Cable ties climb inside a vibrating feeder bowl and leave through a gate in this wall, for which ten a year are needed. Heights are from the underside of the bowl's floor, a disc 346 mm across and 6 mm thick that fits inside the wall; angles run anticlockwise, as the ties do. A track welded to the inside climbs to a level ledge at 118.6 mm, on which heads stand on end, 14 mm high, and a 2 mm pan at the ledge's level is fitted round the outside. The ties pass out over a sill of that pan from -30° to +5°, and a welded nut at -41°, centred 5.5 mm above the ledge, blows a 2 mm air jet inward; the bowl shakes at about 75 Hz.

The wall ties floor, track and pan into one welded body, so it is the same stainless steel 304 as they are. A 2 mm sheet is cut flat with its openings, rolled to 350 mm outside, closed round the 346 mm floor and only then welded at its one seam, since a ring welded first would have no play to go over the floor. The seam lies at 180°, far from gate and jet.

It is 132 mm high, so it stands 13.4 mm above the ledge. That is well over half the height of a standing head, which therefore can't tip out over the rim.

The gate is a notch in the top edge, from -30.1° to 5.2°. It goes down to 116.6 mm, 2 mm below the ledge, so the pan's sill fits into it and ties meet no step. Being open at the top, it has no upper edge for a tie to catch on. The 2 mm jet hole sits 11° before it.

CAD program (FreeCAD, mm):

```python
"""Tie bowl wall."""

import math
import FreeCAD as App
import Part
from FreeCAD import Vector

UP = Vector(0, 0, 1)
DECK_Z = 900
SHEET = 2
LEDGE = 170  # where ties get their clips, above the machine's deck; the bowl's own ledge is at pan_height
STEP_DOWN = 0.3
OUTLET_DROP = 1
TIE_TRACK_LEDGE = LEDGE + 2 * STEP_DOWN
TIE_PAN_Z = DECK_Z + TIE_TRACK_LEDGE + OUTLET_DROP
FLOOR_Z = 953
BOWL_D = 350
RIM_Z = 1085
GATE = -30
SEAM = 0.4
GATE_SWEEP = 35
JET_LEAD = 11
JET_Z = 5.5
JET_D = 2


def polar(r, angle, z=0):
    return Vector(r * math.cos(math.radians(angle)), r * math.sin(math.radians(angle)), z)


def sector(radii, angles, zs):
    """Part of a ring about z."""
    corners = [(radii[0], zs[0]), (radii[1], zs[0]), (radii[1], zs[1]), (radii[0], zs[1])]
    points = [polar(r, angles[0], z) for r, z in corners]
    profile = Part.Face(Part.makePolygon(points + points[:1]))
    return profile.revolve(Vector(0, 0, 0), UP, angles[1] - angles[0])


def jet_place(r, pan_height):
    """On the wall's outer face, looking outward."""
    angle = GATE - JET_LEAD
    return polar(r, angle, pan_height + JET_Z), polar(1, angle)


r, rim = BOWL_D / 2, RIM_Z - FLOOR_Z
pan_height = TIE_PAN_Z - FLOOR_Z
seam = math.degrees(SEAM / r) / 2

wall = sector((r - SHEET, r), (seam - 180, 180 - seam), (0, rim))
gate = sector((r - 2 * SHEET, r + SHEET), (GATE - 0.1, GATE + GATE_SWEEP + 0.2), (pan_height - SHEET, rim))
point, outward = jet_place(r, pan_height)
jet = Part.makeCylinder(JET_D / 2, 2 * SHEET, point + outward, outward * -1)

result = wall.cut(gate).cut(jet).removeSplitter()
Part.show(result)
```
